A cage holds an optical module by a spring tongue hooked over a fixed post. This part frees it: pushed rearward, it lifts the tongue.

Datum: stop face y 0 (forward positive); latch face z 0 (outward positive); mm.
- Channel 4.4 wide, z -0.3 to 1.2; its floor runs rearward to y -3.3. A cover window, 4.1 wide, opens it outward from y 5.1 to 9.9.
- Post 1.8 wide, front at y -2.5, 0.65 high. The tongue lies on z 0, needs 7 N, and must clear the post.
- A handle's crank, 0.8 wire, bears from the front at y 8.87, z 1.5, and moves 2.05 rearward. Its axle, of the same wire, crosses the channel at y 8.6, z 0.15, on both sides of the crank.
- Return spring 2.2 across, 6.0 long, its axis at z 0 in a trough in the channel's floor, on a fixed seat 2.1 wide at y 0.85; 1 to 5 N forward.
- A fixed block, 0.8 wide and up to z 0.4, stands on the channel's floor from y 7.0 to 8.6.
- 0 to 70 °C; 200,000 a year.

Rearward travel has to become lift on both sides of a post, so the slider ends in two prongs with 2.4 mm between them, 0.3 mm clear of the post on each side. Their 42 degree ramps need 0.72 mm of travel for 0.65 mm of lift. They start about 0.12 mm below the latch face, to get under the tongue, and end 0.82 mm above it. Beyond that they slope on at 15 degrees, so the tongue helps push them back.

Zinc, die cast and nickel plated, suits this small block with its fine ramps. It is 4.2 mm wide and 1.35 mm high, which leaves 0.1 mm a side in width and 0.15 mm in all in height for casting and plating.

The gap between the prongs runs on forward as the spring's slot and ends at y 6.85, where the spring pushes. A head stands up in the window, with a 0.8 mm wide beak that meets the crank. A tunnel 1.1 mm wide lets the slider pass over the fixed block. Nothing is undercut, so two die halves do.

CAD program (CadQuery, mm):

```python
"""Latch slider. Drawn at rest, with z = 0 on the face that runs in the channel, 0.225 below the latch face.

HEIGHT, NOSE_SEAM_Z, CHANNEL_Z, HEAD_Z and SLIDER_Z count from the module's opposite face, 8.55 below the latch face.
"""

import cadquery as cq
from math import radians, sin, tan

HEIGHT = 8.55
PLAY = 0.1  # a side, in the fits of the castings
NOSE_SEAM_Z = 9.75
CHEEK_Y = 8.2
WIRE = 0.8
AXLE_Y = CHEEK_Y + WIRE / 2
CRANK = 1.5
CRANK_LEAN = 28
CHANNEL_W = 4.4
CHANNEL_Z = 8.25
SLIDER_H = 1.35
PRONG_GAP = 2.4
PRONG_TIP = 0.1
PRONG_R = 0.15
RAMP = 42
RAMP_Y = -0.85
RAMP_H, CROWN = 1.05, 15  # above the ramp the prongs slope on, so that the cage's tongue helps them back
HEAD_W, HEAD_L, HEAD_Y, HEAD_Z, BEAK_W = 3.6, 0.65, 8.05, 10.4, 0.8
BEAK_Y = AXLE_Y + CRANK * sin(radians(CRANK_LEAN)) - WIRE / 2 - 0.03  # the beak's corners bear on the crank's arch
TUNNEL_W = 1.1
TUNNEL_H = 0.75
SPRING_L = 6.0
SEAT_Y = 0.85
SLIDER_Z = (CHANNEL_Z + NOSE_SEAM_Z - SLIDER_H) / 2
PRONG_Y = RAMP_Y - (HEIGHT - SLIDER_Z - PRONG_TIP) / tan(radians(RAMP))


def pad(width, ys, zs, draft=0):
    """A rectangle sketched at zs[0] and extruded to zs[1]."""
    return (
        cq.Workplane("XY", origin=(0, sum(ys) / 2, zs[0]))
        .rect(width, ys[1] - ys[0])
        .extrude(zs[1] - zs[0], taper=draft)
    )


knee_y = PRONG_Y + (RAMP_H - PRONG_TIP) / tan(radians(RAMP))
ramps = (
    cq.Workplane("YZ", origin=(-CHANNEL_W / 2, 0, 0))
    .polyline([
        (PRONG_Y, PRONG_TIP),
        (knee_y, RAMP_H),
        (knee_y + (SLIDER_H - RAMP_H) / tan(radians(CROWN)), SLIDER_H),
        (PRONG_Y, SLIDER_H),
    ])
    .close()
    .extrude(CHANNEL_W)
)
head_ys = (HEAD_Y - HEAD_L, HEAD_Y - PLAY / 2)
head = (
    cq.Workplane("XY", origin=(0, sum(head_ys) / 2, SLIDER_H))
    .placeSketch(cq.Sketch().rect(HEAD_W, head_ys[1] - head_ys[0]).vertices().fillet(0.2))
    .extrude(HEAD_Z - SLIDER_Z - SLIDER_H, taper=2)
)

slider = (
    pad(CHANNEL_W - 2 * PLAY, (PRONG_Y, HEAD_Y), (0, SLIDER_H), draft=1)
    .cut(pad(PRONG_GAP, (PRONG_Y - 1, SEAT_Y + SPRING_L), (0, SLIDER_H), draft=-1))
    .cut(ramps)
    .edges("not |X")
    .filter(lambda e: e.Center().z > RAMP_H / 2 and e.Center().y < SEAT_Y)
    .fillet(PRONG_R)
    .union(head)
    .union(pad(BEAK_W, (HEAD_Y - HEAD_L / 2, BEAK_Y), (0, HEAD_Z - SLIDER_Z)))
    .cut(pad(TUNNEL_W, (SEAT_Y, BEAK_Y + 1), (0, TUNNEL_H), draft=3))
)

result = slider
```
